Three of these collars keep the axles of a toy car from sliding sideways, which makes 600,000 a year. Each sits on a plain 2 mm steel rod with 0.2 mm chamfers at its ends, and turns with it beside a fixed steel bracket whose hole is 2.1 mm. Measured outward from the bracket's outer face, the collar must leave 0.25 mm of play. On the driven axle a wheel's 4.8 mm boss backs it at 2.85 mm; on the front axle the boss is 4.95 mm away, and the collar must hold its own place. A knock on a wheel can push 15 N along the rod. Pupils slide the collar on by hand, up to 54 mm along the rod, and the car may reach 60 °C.

The driven axle's collar must slide a long way by hand and then stay put, so it wants a soft, slippery material that stretches without cracking. HDPE does this with a plain round bore: 1.94 mm on a 2 mm rod is 3% of stretch, well inside what it bears. It is injection moulded round a core pin.

The length is 2.85 - 0.25 = 2.6 mm, which fills the driven axle's gap and leaves the play. The outside is 4.8 mm, to match the wheel's boss and to cover the bracket's hole. Both mouths have a 0.3 mm lead-in, so it starts on the rod either way round.

On the front axle such a collar would have only its grip to hold it. I estimate 37 N to move it, but only 13 N with the loosest bore and the thinnest rod, 2 N short of the 15 N knock. Heat loosens it further. Time does too: HDPE that is held stretched loses about two thirds of its grip within weeks, which leaves some 12 N of the 37 N, 3 N short of the knock. So the two front collars are a part of their own, of the same HDPE and 4.95 - 0.25 = 4.7 mm long, and the wheel's boss backs them too. They need no grip: their 2.1 mm bore slips over the rod just before the wheel goes on. With a boss behind every collar, none depends on its grip, warm or old. One mould makes both kinds, two front collars to each driven one. The program builds each as a part of its own: result is the driven axle's collar, and front_sleeve the front one.

The part in CadQuery (millimetres):

```python
"""Sleeves: result is the driven axle's, front_sleeve the longer one for the front axle.
z = 0 is the end toward the bracket, 0.25 outside the bracket's outer face; z runs outward."""

import cadquery as cq

DRAFT = 1
BORE_LEAD = 0.3
SLEEVE_BORE = 1.94  # round, 0.06 tight in soft polyethylene: about 35 N
SLEEVE_D, SLEEVE_L, SLEEVE_EDGE = 4.8, 2.6, 0.15
FRONT_BORE, FRONT_L = 2.1, 4.7  # loose on the rod: it reaches the wheel's boss, which backs it


def make_sleeve(length, bore):
    return (
        cq.Workplane("XY")
        .circle(SLEEVE_D / 2)
        .extrude(length, taper=DRAFT)
        .faces(">Z")
        .edges()
        .fillet(SLEEVE_EDGE)
        .faces(">Z")
        .workplane()
        .hole(bore)
        .faces("<Z or >Z")
        .edges(cq.selectors.RadiusNthSelector(0))
        .chamfer(BORE_LEAD)
    )


front_sleeve = make_sleeve(FRONT_L, FRONT_BORE)  # a part of its own, two to a car
result = make_sleeve(SLEEVE_L, SLEEVE_BORE)
```
